This part ties four guide blocks to a 90 kg robot carriage that tips forward (-y) with 280 N m. Measure from its middle, x along the rails. The size 20 blocks, 44 wide with M5 threads at 36 x 32, sit below at (±115, ±55); the rear pair needs a sideways location. On top, a beam takes M8 screws at (-68, ±20), (-68, ±62) and (-102, ±20), and 8 mm dowels at (-84, ±68). Two belt rollers, 80 across and 28 wide, dip through at x = -7 and 91, y = 0. Their carrier, 116 x 12, dips through at x = 42, y = 18 to 30, on M6 at (-28, 24) and (112, 24). A box needs M6 at (-148, -25), (-148, 55), (-30, 60), (148, 25), (-37, -53) and (150, -53). M8 x 1 switches stand at (-44, ±28). Both ends carry buffers on M6 at y = ±37, 8 below the top. 300 a year.

Everything on the carriage takes its alignment from here, so the part is one S235 flat, 320 x 160 x 22 mm, faced on both sides.

A strip 65 mm wide stays 2 mm proud underneath. Its rear edge is the shoulder for the rear blocks; its front edge keeps 1 mm clear of the front ones, so they can settle to their own rail. Over the blocks 20 mm remain. M5 heads sink 9 mm there, and a 16 mm screw then reaches 5 mm into the block.

The window follows what dips through it. It is 186 mm long at the rollers, with 4 mm free at each end, and 122 mm long at their carrier.

The beam is screwed from below, with M8 heads sunk 11 to 13 mm. Its dowels are pressed into 7.97 mm holes. Steel gives lasting threads for the box, the switches and the buffers, which are tapped straight into the plate.

The part in build123d (millimetres):

```python
"""Carriage plate."""

import math
from types import SimpleNamespace as Sizes
from build123d import *

X, Y, Z = Vector(1, 0, 0), Vector(0, 1, 0), Vector(0, 0, 1)
BOTH = (-1, 1)
PITCH = {3: 0.5, 4: 0.7, 5: 0.8, 6: 1.0, 8: 1.25}
CORE = {3: 2.5, 4: 3.3, 5: 4.2, 6: 5.0, 8: 6.8}
CLEAR = {3: 3.4, 4: 4.5, 5: 5.5, 6: 6.6, 8: 9, 12: 13.5}
SINK = {4: 8.2, 5: 9.5, 6: 11, 8: 14}
GUIDE_20 = Sizes(w=20, h=17.5, waist=14.6, hole=6, head=9.5, sink=8.5, top=30, gap=4.6, wide=44, long=77.5, steel=50.5, bx=36, by=32, screw=5, deep=6)
SHOULDER = 2
MOUNT_T = 12
PULLEY_AT = 15
LARGE = Sizes(  # 80 mm frame and HTD 8M belt
    name="Large", frame=80, length=95, adapter=35, pilot=60, circle=70, screw=6, shaft=20, key=6, key_l=22, key_depth=3.5, set_screw=(6, 12),
    motor_pilot=70, motor_circle=90, motor_shaft=19, motor_shaft_l=35, hub=44, hub_screw=14.5,
    pitch=8, teeth=24, outside=59.75, flange=66, width=25, band=2.2, tooth=3.4, groove=5.4,
    idler=80, bearing="6001", bore=12, ring=17.1, race=28, race_w=8, lip=6, circlip=(29.4, 1.2), axle_screw=(8, 40), axle_hole=8.5,
    clamp_l=50, clamp_w=50, grip_t=8, clamp_t=12, clamp_sink=5.5, clamp_holes=(34, 37), clamp_screw=(5, 16), pull_screw=6)
RAIL_Y = 55
CARRIAGE_L, CARRIAGE_W, CARRIAGE_T, BLOCK_X, BLOCK_SINK = 320, 160, 22, 115, 9
CARRIAGE_KEEL = (GUIDE_20.wide / 2 + 1 - RAIL_Y, RAIL_Y - GUIDE_20.wide / 2)  # its rear edge is the blocks' shoulder
BUFFER_PLATE_SCREWS = [(37 * s, -8) for s in BOTH]
DRIVE_X = 42
DRIVE_Y = PULLEY_AT + (LARGE.width + 5) / 2
BELT_WINDOW, WINDOW_R = [(93, -18), (93, 17), (61, 17), (61, 31)], 3.5  # half of it
BRACKET_HOLES = 140
SWITCHES = [(-44, 28), (-44, -28)]
KICK_BOLTS, KICK_DOWELS, KICK_BOLT_SINK = [(x, y * s) for x, y in ((-68, 62), (-68, 20), (-102, 20)) for s in BOTH], [(-84, -68), (-84, 68)], 13
DOWEL_PRESS = 7.97
BOX_SCREWS, GEAR_SCREWS = [(-148, -25), (-148, 55), (-30, 60), (148, 25)], [(-37, -53), (150, -53)]


def grid(du, dv, about=(0, 0)):
    return [(about[0] + a * du / 2, about[1] + b * dv / 2) for a in (BOTH if du else (0,)) for b in (BOTH if dv else (0,))]


def on_x(x, points):
    return [(x, y, z) for y, z in points]


def on_z(z, points):
    return [(x, y, z) for x, y in points]


def frame(at, z=Z, x=None):
    return Location(Plane(at, x_dir=x or (Y if abs(Vector(z).X) > 0.9 else X), z_dir=z))


def outline(corners):
    """A face from corners (u, v) or (u, v, radius)."""
    spots, edges, ends = [Vector(c[0], c[1]) for c in corners], [], []
    for k, corner in enumerate(corners):
        here = spots[k]
        back, on = (spots[k - 1] - here).normalized(), (spots[(k + 1) % len(spots)] - here).normalized()
        if len(corner) < 3:
            ends.append((here, here))
            continue
        r, half = corner[2], math.radians(back.get_angle(on)) / 2
        ends.append((here + back * (r / math.tan(half)), here + on * (r / math.tan(half))))
        edges.append(Edge.make_three_point_arc(ends[-1][0], here + (back + on).normalized() * (r / math.sin(half) - r), ends[-1][1]))
    edges += [Edge.make_line(a[1], b[0]) for a, b in zip(ends, ends[1:] + ends[:1]) if (a[1] - b[0]).length > 1e-6]
    face = Face(Wire(edges))
    return face if face.normal_at().Z > 0 else -face


def rectangle(us, vs, r=0):
    return outline([(u, v, r) if r else (u, v) for u, v in ((us[0], vs[0]), (us[1], vs[0]), (us[1], vs[1]), (us[0], vs[1]))])


def span(size, middle=0):
    return middle - size / 2, middle + size / 2


def along_z(zs, *faces, mode=Mode.ADD):
    extrude([Plane.XY.offset(zs[0]) * f for f in faces], amount=zs[1] - zs[0], dir=Z, mode=mode)


def block(xs, ys, zs, r=0, mode=Mode.ADD):
    along_z(zs, rectangle(xs, ys, r), mode=mode)


def bosses(d, points, way, length, mode=Mode.ADD):
    with Locations(*[frame(p, way) for p in points]):
        Cylinder(d / 2, length, align=(Align.CENTER, Align.CENTER, Align.MIN), mode=mode)


def holes(d, points, way, depth):
    bosses(d, points, way, depth, Mode.SUBTRACT)


def blind_taps(size, points, way, depth):
    holes(size, points, way, depth)
    holes(CORE[size], points, way, depth + 2.5 * PITCH[size])


def counterbores(size, points, way, depth, sink):
    holes(CLEAR[size], points, way, depth)
    holes(SINK[size], points, way, sink)


def carriage_block_holes():
    return [p for middle in grid(2 * BLOCK_X, 2 * RAIL_Y) for p in grid(GUIDE_20.bx, GUIDE_20.by, middle)]


with BuildPart() as plate:
    block(span(CARRIAGE_L), span(CARRIAGE_W), (SHOULDER - CARRIAGE_T, 0), 3)
    block(span(CARRIAGE_L), CARRIAGE_KEEL, (-CARRIAGE_T, 0))
    along_z((-CARRIAGE_T, 0), outline([(DRIVE_X + s * x, y, WINDOW_R) for s in BOTH for x, y in BELT_WINDOW[::s]]), mode=Mode.SUBTRACT)
    counterbores(5, on_z(0, carriage_block_holes()), -Z, CARRIAGE_T, BLOCK_SINK)
    counterbores(8, on_z(-CARRIAGE_T, KICK_BOLTS), Z, CARRIAGE_T, KICK_BOLT_SINK)
    holes(6, on_z(0, BOX_SCREWS + GEAR_SCREWS + grid(BRACKET_HOLES, 0, (DRIVE_X, DRIVE_Y - MOUNT_T / 2))), -Z, CARRIAGE_T)
    holes(DOWEL_PRESS, on_z(0, KICK_DOWELS), -Z, CARRIAGE_T)  # press fit
    holes(8, on_z(0, SWITCHES), -Z, CARRIAGE_T)  # M8 x 1
    for s in BOTH:
        blind_taps(6, on_x(s * CARRIAGE_L / 2, BUFFER_PLATE_SCREWS), -s * X, 11)

result = plate.part
```
